Please design the base plate of a delivery drone's centre frame. Arms, legs and shell all screw to it.

Origin at its centre, +y forward, in mm. Holes are for M3 unless stated:
- Arm clamps: on the four diagonals, 105 and 155 out, in pairs 18 apart.
- Standoffs: (±40, ±122), (±122, ±28).
- Leg sockets: ±9 in x and ±17 in y about (±117.2, ±68).
- Power board: (±19, ±49).
- Shell brackets: on all four sides, 126.6 out, in pairs 12 apart.
- Lamp: (-106, -96).
- Grommets for 10 mm holes: (-88, -104), (-48, 112), (-104, -28).
- Strain reliefs, 12 mm with flats 10.8 apart in y: (62, -103), (62, -121).

The shell leaves 136 to each side and 169 on the diagonals. Each outer arm clamp pulls up with 1,090 N, each inner one pushes down with 990 N; a second plate, 40 above, shares the bending. We can't make carbon fibre. 200 a year.

The plate is mostly a hole pattern that has to stay flat and stiff, so it is laser-cut from 7075 sheet and anodised. Sheet needs no tooling, and 7075 is the strong choice where carbon is ruled out.

The outline is an octagon, 264 mm across, with its corners cut 161 mm from the centre and rounded to 15 mm. It stays inside the shell. The outermost clamp screws lie 6 mm from the edge, and the bracket screws 5.4 mm.

The thickness is 2.5 mm. If the lower plate alone holds an outer clamp, each of its two screws pulls 545 N. Under a 5.7 mm head that shears 545 / (π x 5.7 x 2.5) = 12 MPa, so no head pulls through. The arms' bending goes into both plates as pull and push along the sheets.

M3 holes are 3.4 mm, which gives the many screwed-on pieces room to line up. The strain reliefs' holes keep their two flats, so the bushings can't turn with the leads.

The part in OpenSCAD (millimetres):

```openscad
// Lower plate.

$fn = 96;

SIDES = [-1, 1];
M3_FREE = 3.4;
LEG_L = 394;
LEG_SPLAY = 17.5;
LEG_Y = 68;
SKID_X = 242;
PAD_D = 40;
SOCKET_BASE = 10;
SOCKET_SCREWS = corners(9, 17);
TEE_FLOOR = 11;
PLATE_T = 2.5;
PLATE_GAP = 40;
PLATE_HALF = 132;
PLATE_CORNER = 161;
PLATE_ROUND = 15;
LOWER_Z = PAD_D / 2 + (SOCKET_BASE + LEG_L + TEE_FLOOR) * cos(LEG_SPLAY);  // the lower plate's underside
DECK_Z = LOWER_Z + PLATE_T;
ARM_Z = DECK_Z + PLATE_GAP / 2;
LEG_X = SKID_X - (LOWER_Z - PAD_D / 2) * tan(LEG_SPLAY);
CLAMP_RADII = [105, 155];
CLAMP_SCREW_Y = 9;
STANDOFFS = concat(corners(40, 122), corners(122, 28));
LEAD_GRIPS = [[62, -103], [62, -121]];
GRIP_HOLE = 12;
GRIP_FLATS = 10.8;
CABLE_HOLES = [[-88, -104], [-48, 112], [-104, -28]];
CABLE_HOLE = 10;
BEACON_AT = [-106, -96];
CANOPY_HALF = 141;
CANOPY_WALL = 1.6;
CANOPY_DRAFT = 3;
BRACKET_SCREWS = [[-14, -6], [-14, 6]];
SKIRT_BRACKETS = [0, 90, 180, 270];
ARM_WAYS = [45, 135, 225, 315];
BOARD_HOLES = corners(19, 49);

CLAMP_SCREWS = [for (a = ARM_WAYS, r = CLAMP_RADII, k = SIDES) turned(r, k * CLAMP_SCREW_Y, a)];
LEG_SCREWS = [for (p = corners(LEG_X, LEG_Y), s = SOCKET_SCREWS) p + s];
M3_HOLES = concat(CLAMP_SCREWS, STANDOFFS, LEG_SCREWS, BOARD_HOLES,
                  bracket_holes(LOWER_Z, SKIRT_BRACKETS), [BEACON_AT]);

function corners(x, y) = [for (i = [-1, 1], k = [-1, 1]) [i * x, k * y]];

function turned(x, y, a) = [x * cos(a) - y * sin(a), x * sin(a) + y * cos(a)];

// How far the canopy's inner face lies from the centre at that height.
function wall_inside(z) = CANOPY_HALF - CANOPY_WALL - (z - ARM_Z) * tan(CANOPY_DRAFT);

function bracket_holes(z, ways) =
    [for (a = ways, s = BRACKET_SCREWS) turned(wall_inside(z) + s[0], s[1], a)];

module octagon(half, corner, radius) {
    offset(r = radius) offset(delta = -radius)
        intersection() {
            square(2 * half, center = true);
            rotate(45) square(2 * corner, center = true);
        }
}

module holes(d, places) {
    for (p = places)
        translate(p) circle(d = d);
}

// with two flats, for a strain relief bushing
module keyhole() {
    intersection() {
        circle(d = GRIP_HOLE);
        square([GRIP_HOLE + 1, GRIP_FLATS], center = true);
    }
}

linear_extrude(PLATE_T)
    difference() {
        octagon(PLATE_HALF, PLATE_CORNER, PLATE_ROUND);
        for (p = LEAD_GRIPS)
            translate(p) keyhole();
        holes(M3_FREE, M3_HOLES);
        holes(CABLE_HOLE, CABLE_HOLES);
    }
```
